- Housing for a 3:1 belt reduction that drives a linear axis.
- Datum: the shaft's middle, on its axis, 36 mm above the mounting face.
- A 12 mm shaft runs in two 6001 bearings (28 × 8 mm). Output belt at -38 mm, pulling 200 N.
- The large pulley is 61 mm over its flanges; its belt runs at +15 mm.
- Motor axis 72.5 mm to the side, parallel. NEMA 23: pilot 38.1 mm, bolts on a 47.14 mm square. It needs 3 mm of adjustment each way. Its face is at +34 mm.
- The closed belt must be replaceable with the shaft and its bearings in place.
- Four M5 screws fasten it from the pulley side of the mounting face.
- Lint in the air. 600 a year.

A closed belt can only come off sideways if nothing supports the shaft beyond the pulley. Both bearings therefore sit in one boss, 30 mm long, and the pulleys overhang it.

The bearings' middles are at -21 and -5 mm. The output belt loads the nearer one with 200 × 33/16 = 412 N, small against a 6001's rating of about 5 kN. One 28 mm H7 bore takes both, so they line up; a 24 mm lip at one end and a circlip groove at the other hold them.

The body is milled from 6061-T6 in three set-ups. Its base is 7 mm thick. The pulley's flange reaches 30.5 mm down and the base starts at 29 mm, so a notch lets it through.

A 5 mm upright plate holds the motor. Its pilot opening and four bolt slots allow 3 mm either way for belt tension.

CAD program (CadQuery, mm):

```python
"""Reducer body. One boss holds both bearings; the pulleys overhang it, so that their belt slips off sideways."""

import cadquery as cq

SHAFT_H = 36
BEARING_D, BEARING_W, BEARING_LIP = 28, 8, 24  # 6001
LEAD_IN = 0.5
BORE_CLIP = (29.4, 1.3, 1.2)
REDUCER_C, REDUCER_BASE, BELT_TAKE_UP = 72.5, 7, 3  # 3M belt of 90 teeth; the motor slides this far either way
BOSS_XS = (-27, 3)
BEARING_XS = (-25, -9)
MOTOR_FACE = 34
MOTOR_PLATE_T = 5
MOTOR_PLATE_HALF = 33
REDUCER_BOLTS = [(-19, -29), (29, -29), (-19, 45), (-19, 95)]
BORE_CLIP_X = BEARING_XS[1] + BEARING_W + 0.1
MOTOR_BOLTS = 47.14
MOTOR_HOLE = 38.5


def block(xs, ys, zs):
    size = [b - a for a, b in (xs, ys, zs)]
    return cq.Workplane("XY", origin=(xs[0], ys[0], zs[0])).box(*size, centered=False)


(x0, x1), base, back, (groove_d, groove_w, _) = BOSS_XS, REDUCER_BASE - SHAFT_H, REDUCER_C + MOTOR_PLATE_HALF, BORE_CLIP
notch = [(MOTOR_FACE, -18), (x1 + 1, -18), (x1 + 1, 18), (MOTOR_FACE, 18)]  # the large pulley dips into the base
points = [(x0, -36), (MOTOR_FACE, -36), *notch, (MOTOR_FACE, back), (x0, back)]

body = (
    cq.Workplane("XY", origin=(0, 0, -SHAFT_H))
    .polyline(points)
    .close()
    .extrude(REDUCER_BASE)
    .edges("|Z and (not (<X or >X))")
    .fillet(5.5)
    .union(block(BOSS_XS, (-22, 22), (base, 22)))
    .union(block((MOTOR_FACE - MOTOR_PLATE_T, MOTOR_FACE), (REDUCER_C - MOTOR_PLATE_HALF, back), (base, 30)))
)

bore = (
    cq.Workplane("XY")
    .polyline([
        (x0, 0),
        (x0, BEARING_LIP / 2),
        (BEARING_XS[0], BEARING_LIP / 2),
        (BEARING_XS[0], BEARING_D / 2),  # H7
        (BORE_CLIP_X, BEARING_D / 2),
        (BORE_CLIP_X, groove_d / 2),
        (BORE_CLIP_X + groove_w, groove_d / 2),
        (BORE_CLIP_X + groove_w, BEARING_D / 2),
        (x1 - LEAD_IN, BEARING_D / 2),
        (x1, BEARING_D / 2 + LEAD_IN),
        (x1, 0),
    ])
    .close()
    .revolve(360, (0, 0, 0), (1, 0, 0))
)

motor_slots = (
    cq.Workplane("YZ", origin=(MOTOR_FACE, REDUCER_C, 0))
    .slot2D(2 * BELT_TAKE_UP + MOTOR_HOLE, MOTOR_HOLE)
    .rarray(MOTOR_BOLTS, MOTOR_BOLTS, 2, 2)
    .slot2D(2 * BELT_TAKE_UP + 4.5, 4.5)
    .extrude(-MOTOR_PLATE_T)
)

base_holes = (
    cq.Workplane("XY", origin=(0, 0, -SHAFT_H))
    .pushPoints(REDUCER_BOLTS)
    .circle(5.5 / 2)
    .extrude(REDUCER_BASE)
)

result = body.cut(bore).cut(motor_slots).cut(base_holes)
```
